Half of a clamp that joins a cross tube to a landing skid under a spraying drone. The other half is its mirror image in the plane z = 0. Four joints a drone: 8,000 of this half a year.

Put the datum where the tubes' axes meet, with x down the skid and both axes in the plane z = 0. Both tubes are aluminium, 25.4 mm outside and painted. The skid is straight here, but about 28 mm up it from the datum a bend of 75 mm radius begins. The cross tube leaves at 98.7° from +x, toward +y, and its square end starts 15 mm from the datum.

The cross tube stops the skids from spreading. On a rough landing a foot carries 466 N, and with a friction of 0.5 that puts 233 N along the cross tube. Neither tube may be drilled. Mud, stones, pesticide and frost are normal, and depot staff must be able to change a bent tube.

Undrilled tubes mean that friction has to hold. The half is moulded in glass-filled nylon, which is stiff enough to squeeze and doesn't corrode against aluminium.

It has walls of about 4 mm round each tube and stops 0.4 mm short of the middle plane. The two halves therefore stay 0.8 mm apart and the screws always pull on the tubes.

Two M4 holes stand at y 23, one on each side of the cross tube, in ears 4 mm thick. That is between the skid and the middle of the cross tube's grip, so one pair of screws loads both. With 1 kN in each screw, about four fifths goes to the cross tube; at a friction of 0.2 on both halves this holds some 650 N, almost three times the 233 N.

The grip ends 42 mm from the datum along the cross tube. Beads stiffen the ends on the skid. The upper end reaches up to 5 mm over the bend, where the skid strays by some 0.15 mm; the gap between the halves leaves room for that. The skid gets the smaller share of the squeeze, which holds only some 150 N along it, so a hard knock that way can shift the clamp. On a landing, though, the half reaches round the skid, and just 35 N of the 233 N pulls along it. That leaves a margin of over four there and 2.8 on the cross tube, so watch for slip on the cross tube first.

CAD program (FreeCAD, mm):

```python
"""T clamp A."""

import math
import FreeCAD as App
import Part
from FreeCAD import Vector

SKID_D = 25.4
FOOT_D = 38
FOOT_YS, ARCH_IN, ARCH_X, ARCH_Z, RAMP_X = {1: 302, -1: 282}, 28, 157, 136, 297
TEE_BRANCH, TEE_WALL, TEE_SCREW, TEE_EAR = 42, 4, 23, 4.4
X, Y, Z = Vector(1, 0, 0), Vector(0, 1, 0), Vector(0, 0, 1)


def tan(angle):
    return math.tan(math.radians(angle))


def turned(x, y, angle):
    c, s = math.cos(math.radians(angle)), math.sin(math.radians(angle))
    return x * c - y * s, x * s + y * c


def outline(corners, z, inset=0):
    """A wire at height z through convex (x, y) corners, moved in by the inset; a third number rounds that corner."""
    points = [Vector(c[0], c[1], z) for c in corners]
    bends = []
    for i, corner in enumerate(corners):
        back = (points[i - 1] - points[i]).normalize()
        ahead = (points[(i + 1) % len(points)] - points[i]).normalize()
        inward = (back + ahead).normalize()
        half_angle = back.getAngle(ahead) / 2
        tip = points[i] + inward * (inset / math.sin(half_angle))
        if corner[2:]:
            r = corner[2] - inset
            t = r / math.tan(half_angle)
            bends.append([tip + back * t, tip + inward * (r / math.sin(half_angle) - r), tip + ahead * t])
        else:
            bends.append([tip])
    edges = []
    for i, bend in enumerate(bends):
        edges.append(Part.LineSegment(bends[i - 1][-1], bend[0]).toShape())
        if len(bend) == 3:
            edges.append(Part.Arc(*bend).toShape())
    return Part.Wire(edges)


def pad(corners, z0, z1, draft):
    """Extrudes from z0 to z1, narrowing by the draft as it leaves z0."""
    return Part.makeLoft([outline(corners, z0), outline(corners, z1, (z1 - z0) * tan(draft))], True, True)


def rod(start, way, d, length):
    return Part.makeCylinder(d / 2, length, start, way)


def ramp():
    """The way down the slope of the skid's arch, where a T clamp sits."""
    top = Vector(ARCH_X, FOOT_YS[1] - ARCH_IN, ARCH_Z)
    bottom = Vector(RAMP_X, FOOT_YS[1], FOOT_D / 2)
    return (bottom - top).normalize()


TEE_ANGLE = math.degrees(ramp().getAngle(-Y))
TEE_GAP = 0.8
TEE_SCREWS = [(k * TEE_SCREW / math.sin(math.radians(TEE_ANGLE)) + TEE_SCREW / tan(TEE_ANGLE), TEE_SCREW) for k in (-1, 1)]


def tee_ends():
    """The drafted prism that trims a half's three ends."""
    (xa, _), (xb, _) = TEE_SCREWS
    tip = [turned(TEE_BRANCH, k * 19, TEE_ANGLE) for k in (-1, 1)]
    return pad([(xa - 5.5, -20), (xb + 5.5, -20), (xb + 5.5, TEE_SCREW + 6), *tip, (xa - 5.5, TEE_SCREW + 6)], TEE_GAP / 2, 20, 3)


def make_t_clamp_a():
    """Half of a T clamp: the skid along x, the cross tube toward +y. The halves stay apart, so that they squeeze."""
    branch, d = Vector(*turned(1, 0, TEE_ANGLE), 0), SKID_D + 2 * TEE_WALL
    (xa, _), (xb, _) = TEE_SCREWS
    skid = rod(Vector(40, 0, 0), -X, d, 80)
    parts = [rod(branch * 2, branch, d - 0.6, 50)]
    for x, out in ((xa - 1.5, -1), (xb + 1.5, 1)):  # a bead round each end
        bead = [(x, 0), (x, d / 2 - 0.5), (x + out, d / 2 + 1.1), (x + out * 6, d / 2 + 1.1), (x + out * 6, 0), (x, 0)]
        profile = Part.Face(Part.makePolygon([Vector(px, py, 0) for px, py in bead]))
        parts.append(profile.revolve(Vector(0, 0, 0), X, 360))
    parts.append(pad([(xb + 5, 5), (xb + 5, TEE_SCREW + 3, 4), turned(TEE_BRANCH - 5, -15, TEE_ANGLE), turned(TEE_BRANCH - 5, 15, TEE_ANGLE),
                      (xa - 5, TEE_SCREW + 3, 4), (xa - 5, 5)], 0, TEE_EAR, 2))
    half = skid.multiFuse(parts).common(tee_ends())
    half = half.cut(rod(Vector(40, 0, 0), -X, SKID_D, 80)).cut(rod(branch * 2, branch, SKID_D, 50))
    for x, y in TEE_SCREWS:
        half = half.cut(rod(Vector(x, y, 20), -Z, 4.5, 20))
    return half.removeSplitter()


result = make_t_clamp_a()
Part.show(result)
```
